- One of two identical end plates that keep a stack of eight pouch cells under light pressure.
- Datum: middle of the cells' lower edge; x across, y up.
- Cell bodies: 53 wide, y 0 to 110, pressed through foam at 20 kPa, about 117 N. Seals and tabs reach above them.
- Two tape bands, 19 wide and 0.3 thick, run round the stack across its width, at y 31 and 79, and are pulled tight over the plates' edges.
- An insulating cap rests on the plates' upper ends at y 118.5.
- Pack case: inside width 55.7 at its narrowest, bands included; its seat is at y -0.6.
- Pack lid: its tongue reaches into the case round the front plate and locates it sideways; inside width 54.8, bands included.
- The front plate carries a circuit board on four pressed-in M3 standoffs, 4.2 mm across, at x ±21, y 47.5 and 92.5.
- Four per product, 12,000 a year.

At 12,000 a year a small compound die pays, so the plate is blanked and pierced from 1.5 mm aluminium 5052-H32. Tumbling takes off the burr, which would cut the tape.

It measures 54 × 119 mm with 2 mm corners: half a millimetre over the cells on each side and below, and up to the cap at the top. With the tape on, 0.5 mm stays free on each side in the case, but only 0.1 mm at the front plate, inside the lid's tongue.

The bands hold the plate at its long edges, so it spans 54 mm. The moment is 117 × 54 / 8 ≈ 790 N·mm. If only the 38 mm under the bands carried it, the stress would be 790 / 14.3 ≈ 55 MPa, far below yield.

Four 4.2 mm holes take the standoffs. The rear plate has them too and leaves them empty, so one die makes both.

The model, in build123d:

```python
"""Pressure plate.

The origin is the middle of one face, 59 mm above the cells' lower edge.
CELL_Y, CARRIER_Y, PLATE_Y and GUARD_SCREWS count from the pack's middle, 65.5 mm above that edge.
"""

from build123d import *

STANDOFF_D = 4.2
CELL_L = 117
CELL_Y = -65.5
PLATE = (54, 119, 1.5)
CARRIER_Y = CELL_Y + CELL_L + 1.5
PLATE_Y = CARRIER_Y - PLATE[1] / 2
GUARD_SCREWS = [(x, y) for x in (-21, 21) for y in (-18, 27)]


def slab(length, width, t, r, holes=(), centre=(0, 0)):
    """A flat piece with round corners and holes (x, y, d)."""
    with BuildPart() as flat:
        with BuildSketch():
            with Locations(centre):
                RectangleRounded(length, width, r)
            for x, y, d in holes:
                with Locations((x, y)):
                    Circle(d / 2, mode=Mode.SUBTRACT)
        extrude(amount=t)
    return flat.part


result = slab(*PLATE, 2, [(x, y - PLATE_Y, STANDOFF_D) for x, y in GUARD_SCREWS])
```
